- Lower half of a drone's motor pod. It encloses and cools the speed controller and grips the arm from below.
- Datum: rotor axis; joint with the motor mount at z 0; arm toward −x.
- Mount: 90 mm round, O-ring 84 mm in bore; four M3 screws from below at radius 39.5, 45° off the arm.
- Arm: 40 mm tube at z 0, end at x −51, gripped to x −95 by four M3 screws from above (x −89 and −80, y ±26).
- Board: 77 mm, underside at z −13.7, screws at y ±33. It sheds about 20 W downward through a 2.5 mm pad.
- Leads leave at x −43.5 through a U-shaped seal of 6 mm radius, centred at z −7.
- Lamp window at +x, 9 mm high.
- A rotor peak of 150 N loads the tube's end with 324 N.
- Rinsed daily. 18,000 a year.

Heat and shape point the same way. The board's 20 W must leave through the floor, and the part needs bosses, notches and half a tube clamp. Die-cast A380 conducts well and forms all of it in one shot. Paint keeps the weather off.

The floor is 2.5 mm thick, 2.3 mm under the board, so the 2.5 mm pad is squeezed by 0.2 mm. Nine fins below it, 2 mm thick and 4 mm deep at 6 mm pitch, add surface.

The rim is 4 mm wide at the joint and gives the O-ring a flat face, except at the lamp window and the lead notch, which cut through it. There the glued lens and the lead seal carry the O-ring across. Below the rim the wall thins to a little over 2 mm, with upright ribs outside.

The O-ring does not guard the screws. The mount's four holes reach the joint 0.8 mm inside it, and the board's two run right through the floor, so rinse water could creep in to the board. The pod is therefore closed with silicone sealant on the four bosses' faces at the joint, of a neutral-curing kind, since acid vapour would corrode the board. All four screws are drawn up before it sets, and whoever opens the pod renews it. The board's screws go in with medium thread lock, which also seals their threads.

The clamp half stops 0.5 mm short of the joint beside the tube, so its screws draw on the tube before the faces meet. Five cross ribs between the ears and the pod stiffen it where the tube's end presses with 324 N.

Draft is mostly 2°. The groove for the lead seal's bead has 1° on each of its two flanks; 14.6 mm deep, they would drag in the die without it. So the groove opens from 1.6 mm at its foot to 2.1 mm at the joint. The lead seal's designer is asked to taper the bead alike, from 1.6 to 2.1 mm, since one of 1.6 mm throughout would not fill the groove under the O-ring. Screw holes are drilled after casting; those for clamp and board are tapped M3.

The model, in build123d:

```python
"""ESC housing."""

import functools
import math
from build123d import *

DRAFT = 0.6
DIE_DRAFT = 2
LEAD_IN = 0.8
M3 = 3
M3_CLEAR = 3.4
ARM_D = 40
POD_D, POD_ROOM_D, POD_WALL = 90, 82, 2.5
HOUSING_BOTTOM, POD_BOSS_Z, FIN_BOTTOM, FIN_T, FIN_PITCH = -18.5, -21, -22.5, 2, 6
HOUSING_FLOOR = HOUSING_BOTTOM + POD_WALL
CLAMP_START, CLAMP_END, CLAMP_D, CLAMP_GAP = -95, -45.5, 46, 0.5
CLAMP_SCREWS = [(x, y) for x in (-89, -80) for y in (-26, 26)]
CLAMP_RIBS = [-72, -67.5, -63, -58.5, -54]
CLAMP_SLIT_END = -56
POD_NECK = [(-56, 23.5), (-45, 23.5, 25), (-26, 36.4)]  # the blend from clamp to disc
EAR_Y = 30
EAR_BOTTOM = -7.5
POD_SCREW_R, POD_BOSS_D = 39.5, 7.5
POD_SCREW_ANGLES = [45, -45, 135, -135]
LEAD_X = -43.5
LEAD_Z = -7
LEAD_NOTCH_R = 6
LEAD_WALL = 5
LEAD_BEAD = 1.6
LEAD_BEAD_W, LEAD_BEAD_DRAFT = 2.1, 1  # width at the joint, and degrees on each flank
POD_WINDOW = [(-11, -9), (11, -9), (12.5, 0), (-12.5, 0)]
ESC_Z = -13.7
ESC_SCREWS = [(0, -33), (0, 33)]
BASE = (Align.CENTER, Align.CENTER, Align.MIN)
CUT = Mode.SUBTRACT
KEEP = Mode.INTERSECT


def polar(r, degrees):
    return r * math.cos(math.radians(degrees)), r * math.sin(math.radians(degrees))


def corners(x0, x1, y0, y1):
    return [(x0, y0), (x1, y0), (x1, y1), (x0, y1)]


def inset(points, by):
    """The polygon with every side moved inward."""
    flat = [Vector(*p[:2]) for p in points]
    turn = math.copysign(1, sum(a.cross(b).Z for a, b in zip(flat, flat[1:] + flat[:1])))
    moved = []
    for k, p in enumerate(flat):
        m, n = (Vector(0, 0, turn).cross(side).normalized() for side in (p - flat[k - 1], flat[(k + 1) % len(flat)] - p))
        q = p + (m + n) * (by / (1 + m.dot(n)))
        moved.append((q.X, q.Y, *points[k][2:]))
    return moved


def outline(points, plane=Plane.XY, radius=0):
    """A sketch through corners (u, v) or (u, v, radius)."""
    with BuildSketch(plane) as sketch:
        Polygon(*[p[:2] for p in points], align=None)
        for u, v, *own in points:
            if r := own[0] if own else radius:
                fillet(sketch.vertices().sort_by_distance((u, v, 0))[0], r)
    return sketch.sketch


def drafted(points, start, end, radius=0, plane=Plane.XY, draft=DRAFT):
    """A prism that has the outline at start and narrows toward end."""
    narrow = inset(points, abs(end - start) * math.tan(math.radians(draft)))
    with BuildPart() as prism:
        loft([outline(points, plane.offset(start), radius), outline(narrow, plane.offset(end), radius)], ruled=True)
    return prism.part


def turned(points, arc=360):
    """A profile of (r, z) revolved about Z, evenly to both sides of +x."""
    with BuildPart() as body:
        revolve(outline(points, Plane.XZ.rotated((0, 0, -arc / 2))), Axis.Z, arc)
    return body.part


def barrel(points):
    """A profile of (x, r) revolved about X."""
    with BuildPart() as body:
        revolve(outline(points), Axis.X)
    return body.part


def rod(d, z0, z1, mode=Mode.ADD):
    with Locations((0, 0, min(z0, z1))):
        Cylinder(d / 2, abs(z1 - z0), align=BASE, mode=mode)


def boss(d, root, tip, mode=Mode.ADD, draft=DRAFT):
    """A drafted boss or core pin, d across at its tip."""
    wide = d / 2 + abs(tip - root) * math.tan(math.radians(draft))
    with Locations((0, 0, min(root, tip))):
        Cone(*((wide, d / 2) if tip > root else (d / 2, wide)), abs(tip - root), align=BASE, mode=mode)


POD_SCREWS = [polar(POD_SCREW_R, a) for a in POD_SCREW_ANGLES]


def pod_clamp_half(way, end, ear):
    """Half of the tube clamp with its ears and ribs, above (1) or below (-1) the arm's axis."""
    with BuildPart() as half:
        add(barrel([(CLAMP_START - 1, 0), (CLAMP_START - 1, CLAMP_D / 2 - 0.2), (end + 1, CLAMP_D / 2 + 0.2), (end + 1, 0)]))
        add(drafted(corners(CLAMP_START, end, -CLAMP_D, CLAMP_D), 0, way * CLAMP_D, draft=DIE_DRAFT), mode=KEEP)
        add(drafted(corners(CLAMP_START + 1.5, CLAMP_SCREWS[-1][0] + 4.5, -EAR_Y, EAR_Y), 0, ear, 3.5, draft=DIE_DRAFT))
        with Locations(*[(x, 0) for x in CLAMP_RIBS]):
            add(drafted(corners(-1.1, 1.1, 3 - EAR_Y, EAR_Y - 3), 0, 1.3 * ear, 0.6, draft=DIE_DRAFT))
    return half.part


def pod_neck(height):
    return drafted(POD_NECK + [(x, -y, *r) for x, y, *r in reversed(POD_NECK)], 0, height, draft=DIE_DRAFT)


def pod_tube_seat(way, end):
    r = ARM_D / 2
    with BuildPart() as seat:
        add(barrel([(CLAMP_START - 1, 0), (CLAMP_START - 1, r + LEAD_IN), (CLAMP_START + 2, r), (CLAMP_END, r), (CLAMP_END, 0)]))
        add(drafted(corners(CLAMP_START - 5, end, -CLAMP_D, CLAMP_D), 0, way * CLAMP_D, draft=DIE_DRAFT), mode=KEEP)
        extrude(outline(corners(CLAMP_START - 1, CLAMP_SLIT_END, -CLAMP_D, CLAMP_D)), way * CLAMP_GAP)  # the gap that the screws draw on
    return seat.part


def lead_plug(squeeze):
    """The U that fills the housing's notch for the leads, with the bead that keeps it there; z runs along the arm."""
    bead, half = LEAD_NOTCH_R + LEAD_BEAD, LEAD_BEAD_W / 2
    with BuildPart() as plug:
        for r in (bead, LEAD_NOTCH_R + squeeze):
            u = [(-r - 0.5, squeeze), (-r, LEAD_Z - r, r - 0.1), (r, LEAD_Z - r, r - 0.1), (r + 0.5, squeeze)]
            extrude(outline(u), LEAD_WALL / 2 + 1, both=True)
            if r == bead:  # its flanks narrow downward, so that the die draws
                add(drafted(corners(-2 * r, 2 * r, -half, half), -squeeze, -HOUSING_FLOOR, plane=Plane.XZ, draft=LEAD_BEAD_DRAFT), mode=KEEP)
    return plug.part


LEAD_PLACE = Plane.YZ.offset(LEAD_X).location


@functools.cache
def esc_housing_room():
    with BuildPart() as room:
        add(turned([(0, 0), (POD_ROOM_D / 2, 0), (POD_ROOM_D / 2 - 0.7, HOUSING_FLOOR, 1), (0, HOUSING_FLOOR)]))
        with Locations(*POD_SCREWS):
            boss(POD_BOSS_D, HOUSING_FLOOR, 0, CUT, DIE_DRAFT)
        with Locations(*ESC_SCREWS):
            boss(POD_BOSS_D - 1, HOUSING_FLOOR, ESC_Z, CUT, 10)
        add(LEAD_PLACE * lead_plug(0))
        extrude(outline(POD_WINDOW, Plane.YZ.offset(POD_ROOM_D / 2 - 4)), 10)
        split(bisect_by=Plane.XY, keep=Keep.BOTTOM)
        add(pod_tube_seat(-1, LEAD_X - LEAD_WALL / 2))
    return room.part


@functools.cache
def esc_housing_casting():
    r, waist = POD_D / 2, POD_ROOM_D / 2 + 2.2
    with BuildPart() as housing:
        add(turned([(0, 0), (r, 0), (r - 0.1, -2.5), (waist, -3.5), (waist - 0.5, HOUSING_BOTTOM, 1.5), (0, HOUSING_BOTTOM)]))
        add(pod_clamp_half(-1, -POD_ROOM_D / 2 - 0.5, EAR_BOTTOM))
        add(pod_neck(-POD_WALL - 1))
        add(drafted(corners(CLAMP_END, -30, 2 - CLAMP_D / 2, CLAMP_D / 2 - 2), 0, HOUSING_BOTTOM + 2, draft=10))
        with Locations(*[Rot(0, 0, side * a) for side in (-1, 1) for a in (24, 33, *range(57, 126, 11))]):
            add(drafted(corners(waist - 2, r - 0.2, -1.6, 1.6), -2, HOUSING_BOTTOM + 2, draft=DIE_DRAFT))
        for k in range(-4, 5):
            reach = math.sqrt((POD_SCREW_R - 6) ** 2 - (k * FIN_PITCH) ** 2)
            add(drafted(corners(-reach, reach, k * FIN_PITCH - FIN_T / 2, k * FIN_PITCH + FIN_T / 2), HOUSING_BOTTOM, FIN_BOTTOM, draft=2 * DIE_DRAFT))
        with Locations(*POD_SCREWS, *ESC_SCREWS):
            boss(POD_BOSS_D, HOUSING_FLOOR, POD_BOSS_Z, draft=DIE_DRAFT)
        with Locations(*POD_SCREWS):
            boss(POD_BOSS_D + 0.6, -2, HOUSING_FLOOR, draft=DIE_DRAFT)
        add(esc_housing_room(), mode=CUT)
    return housing.part


with BuildPart() as housing:
    add(esc_housing_casting())
    for places, d in ((POD_SCREWS, M3_CLEAR), (CLAMP_SCREWS + ESC_SCREWS, M3)):  # sealant at the joint and thread lock keep the rinse out
        with Locations(*places):
            rod(d, -CLAMP_D, 0, CUT)

result = housing.part
```
